- Skeleton of a thermal cycler's lid; joins hinge and handle shaft. 4,000 a year.
- Datum: middle of the hinge axis, y forward, z up, lid shut; mm.
- Shafts at y 0 and 103, z 0, in plain bushes: 12 outside, 1 mm flange outward.
- Sideways: platen carrier inside to x ±70; cams and stop plates from ±73.7.
- Cam rod, 5 diameter, y 103: guide it from z 12 to 17.6.
- Friction blocks, x ±52, underside z -11.5: M4 screws at y 17 pull 108 N each.
- Stop screws, M4, y 14.5, z -0.5: 40 × 209 / (2 × 14.5) = 290 N each.
- Release screw, M4, right side, y 67.5, z -1.4: adjustable ±0.8 in height.
- Lid bottom: bosses at z -13.5, M4 at (±35, 11). Lid top: inside at z 31.5, needs support near y 117.
- Leads: 8 mm grommet, left, y 38, z 8.

Two arms must hold both shafts parallel in a gap of only 3.7 mm a side. A U of 2 mm galvanised steel, laser-cut and bent, fits there: 0.5 mm to the carrier, 2 mm of sheet, 1 mm of bush flange and 0.2 mm to the cams.

The web between the arms is 40 mm long and lies below and just in front of the hinge. The friction blocks stand on it, and the lid bottom screws to it from below. These screws pull, and 2 mm would give M4 only 2.9 turns, so they go into clinch nuts.

Each arm has 12 mm holes for the bushes and an upright slot, 5.2 mm wide, that guides the cam rod over its 5.6 mm of travel. The release screw has a slot 1.6 mm longer than it is wide, for trimming by 0.8 mm each way.

At the front the arms rise to z 31.5 and hold up the lid top from inside.

The model, in CadQuery:

```python
"""Lid frame, with the lid shut. Here the hinge axis lies at y 166, z 176, and y runs to the rear."""

from math import acos, atan2, cos, degrees, hypot, radians, sin
import cadquery as cq

TOP = 210
WALL = 2.5
BLOCK_Y = 63
LID_CABLE = (128, 184)
HINGE, PIVOT = (166, 176), (BLOCK_Y, 176)
LID_OPEN = 92
LID_CAPS = [(-35, 155), (35, 155)]
ROD_D = 5
BUSH_D = 12
TAIL_W = 3
FRAME_X, FRAME_Z, FRAME_T = 72.5, 162.5, 2
SLOT_R = 12
PAST_CENTRE = 6
ANCHOR_R, ANCHOR_ANGLE, CRANK_R, LINK = 13.5, 50, 22, 105.5
CATCH_R = 22
CATCH_ANGLE = 58
CATCH_LIFT = 13.5
CATCH_TAIL = 13
TAIL_ANGLE = 47
STOP_R = 14.5
STOP_ANGLE = 182
STOP_HEAD = 7
BRAKE_X = 52
BRAKE_SCREW = 17
BRAKE_SCREWS = [(x, HINGE[0] - BRAKE_SCREW) for x in (-BRAKE_X, BRAKE_X)]


def polar(r, angle, about=(0, 0)):
    return about[0] + r * cos(radians(angle)), about[1] + r * sin(radians(angle))


def crank_angle(lid):
    """Where the link holds the crank when the lid is open by so many degrees."""
    u, v = polar(ANCHOR_R, ANCHOR_ANGLE + lid, (HINGE[0] - PIVOT[0], 0))
    d = hypot(u, v)
    return degrees(atan2(v, u) + acos((d * d + CRANK_R**2 - LINK**2) / (2 * d * CRANK_R)))


def rod_height(lift):
    """Height of the cam rod over the pivot when the handle is raised by so many degrees."""
    return SLOT_R / cos(radians(lift - PAST_CENTRE))


HANDLE_LIFT = crank_angle(LID_OPEN) - crank_angle(0)
ROD_Z = PIVOT[1] + rod_height(0)
TAIL_SHUT = TAIL_ANGLE - HANDLE_LIFT + CATCH_LIFT
RELEASE_AT = polar((TAIL_W + STOP_HEAD) / 2, TAIL_SHUT - 90, polar(CATCH_TAIL, TAIL_SHUT, polar(CATCH_R, CATCH_ANGLE - HANDLE_LIFT, PIVOT)))
STOP_AT = polar(STOP_R, STOP_ANGLE, HINGE)

low = FRAME_Z + 2 * FRAME_T
arm = [(44, low), (178, low), (178, 187), (150, 196), (100, 202), (56, 202), (54, TOP - WALL), (44, TOP - WALL)]


def trough(inset):
    """A block with rounded lower edges, set in from the outside of the bent sheet."""
    return (
        cq.Workplane("XY", origin=(0, 123, FRAME_Z + inset))
        .box(2 * (FRAME_X - inset), 40, low + 1 - FRAME_Z - inset, centered=(True, False, False))
        .edges("|Y and <Z")
        .fillet(2 * FRAME_T - inset)
    )


side = (
    cq.Workplane("YZ", origin=(-FRAME_X, 0, 0))
    .polyline(arm)
    .close()
    .extrude(FRAME_T)
    .edges("|X")
    .filter(lambda e: not 55 < e.Center().y < 170)
    .fillet(2)
)

side_holes = (
    cq.Workplane("YZ")
    .pushPoints([PIVOT, HINGE])
    .circle(BUSH_D / 2)
    .pushPoints([STOP_AT])
    .circle(2.7)
    .pushPoints([RELEASE_AT])  # set on the hinged lid, so that the catch lets go with the pivot 3 mm high
    .slot2D(5.8, 4.2, TAIL_SHUT - 90)
    .pushPoints([(BLOCK_Y, ROD_Z + 3)])
    .slot2D(2 * 3.5 + ROD_D + 0.2, ROD_D + 0.2, 90)
    .extrude(FRAME_X, both=True)
)
cable_hole = cq.Workplane("YZ").pushPoints([LID_CABLE]).circle(8 / 2).extrude(-FRAME_X)
screw_holes = (
    cq.Workplane("XY", origin=(0, 0, FRAME_Z))
    .pushPoints(LID_CAPS + BRAKE_SCREWS)
    .circle(5.4 / 2)
    .extrude(low - FRAME_Z)
)

frame = (
    trough(0)
    .cut(trough(FRAME_T))
    .union(side)
    .union(side.mirror("YZ"))
    .cut(side_holes)
    .cut(cable_hole)
    .cut(screw_holes)
)

result = frame
```
